Design the drum of a fibre reel, ten a year. Datum: the upper face of the lower flange, on the axis.

The hub's 28 mm neck stands 5 mm above the datum, with four M4 threads below on a 46 mm circle at 45°. The upper flange sits 90 mm up and is screwed down with M4 at radius 53 mm, at 97°, 225° and 315°. Both flanges are 182 mm across. Eight layers of 3 mm cord, 3.2 mm apart, must stay within 175 mm. Normal pull is 5 N, at most 16 N.

Two fibres run inside. One comes up through the hollow hub with a plug on it and must reach a 12 mm hole in the middle of the upper flange without snagging; nobody can see in. The other is the cord's inner end, also with a plug, which passes from the drum's surface to a coupler in the upper flange.

A drum with a guide tube and screw posts inside is costly to machine, and ten a year don't pay for a mould. Printed in PA12 powder it is one piece, open at the top so that loose powder falls out.

It is 120 mm across and 90 mm high; eight layers bring it to 168 mm. The wall is 2.5 mm. Eight layers at 5 N press with 8 x 5 / (60 x 3.2) = 0.21 MPa, a hoop stress of 5 MPa away from the slot.

The 5 mm floor centres on the hub's neck with a 28.4 mm bore and takes its four screws. Above it a funnel narrows to a 12 mm tube, which leads the plug blind up to the flange's hole.

Three 13 mm posts hold M4 threaded inserts for the upper flange. A 44 x 10 mm slot in the wall, 30 mm up, lets the cord's plug in and the cord enter at a slant.

The part in FreeCAD (millimetres):

```python
"""Reel core."""

import math
import FreeCAD as App
import Part
from FreeCAD import Vector


def polar(radius, angle):
    return radius * math.cos(math.radians(angle)), radius * math.sin(math.radians(angle))


def circle(d, count, start=45):
    """Spots on a bolt circle."""
    return [polar(d / 2, start + 360 * k / count) for k in range(count)]


CLEAR = {3: 3.4, 4: 4.5, 5: 5.5, 6: 6.6, 8: 9}  # ISO 273 medium
REEL_WIDE = 90
CORE_OD = 120
CORE_WALL = 2.5
CORE_FLOOR = 5
CORE_SCREWS = [polar(53, angle) for angle in (97, 225, 315)]
FIBRE_WAY, CORE_SLOT_Z = 12, 30  # the ways pass an LC plug
REEL_HUB_D = 28
REEL_HUB_SCREWS = circle(46, 4)


def turned(*half_section):
    """Corners are (radius, z)."""
    points = [Vector(r, 0, z) for r, z in half_section]
    face = Part.Face(Part.makePolygon(points + points[:1]))
    return face.revolve(Vector(0, 0, 0), Vector(0, 0, 1), 360)


def rod(d, z0, z1, spots=((0, 0),)):
    return [Part.makeCylinder(d / 2, z1 - z0, Vector(x, y, z0)) for x, y in spots]


def slot(x, z, length, width, depth):
    """A slot along Y, centred on (x, 0, z) and extruded along X."""
    r = width / 2
    c = length / 2 - r
    edges = [
        Part.LineSegment(Vector(x, -c, z - r), Vector(x, c, z - r)),
        Part.Arc(Vector(x, c, z - r), Vector(x, c + r, z), Vector(x, c, z + r)),
        Part.LineSegment(Vector(x, c, z + r), Vector(x, -c, z + r)),
        Part.Arc(Vector(x, -c, z + r), Vector(x, -c - r, z), Vector(x, -c, z - r)),
    ]
    return Part.Face(Part.Wire([e.toShape() for e in edges])).extrude(Vector(depth, 0, 0))


pilot, way = REEL_HUB_D / 2 + 0.2, FIBRE_WAY / 2

core = rod(CORE_OD, 0, REEL_WIDE)[0]
core = core.cut(rod(CORE_OD - 2 * CORE_WALL, CORE_FLOOR, REEL_WIDE)[0])
core = core.fuse(rod(13, CORE_FLOOR, REEL_WIDE, CORE_SCREWS)).removeSplitter()
core = core.cut(rod(5, REEL_WIDE - 10, REEL_WIDE, CORE_SCREWS))

funnel = [(pilot, CORE_FLOOR), (pilot, CORE_FLOOR + 1), (way, CORE_FLOOR + 12), (way, REEL_WIDE)]  # leads the plug from the hub up to the upper flange
core = core.fuse(turned(*funnel, *[(r + CORE_WALL, z) for r, z in funnel[::-1]])).removeSplitter()
core = core.cut(rod(2 * pilot, 0, CORE_FLOOR)[0])
core = core.cut(rod(CLEAR[4], 0, CORE_FLOOR, REEL_HUB_SCREWS))

core = core.cut(slot(CORE_OD / 2 - 10, CORE_SLOT_Z, 44, 10, 20))  # the fibre's inner end comes in here

result = core.removeSplitter()
Part.show(result)
```
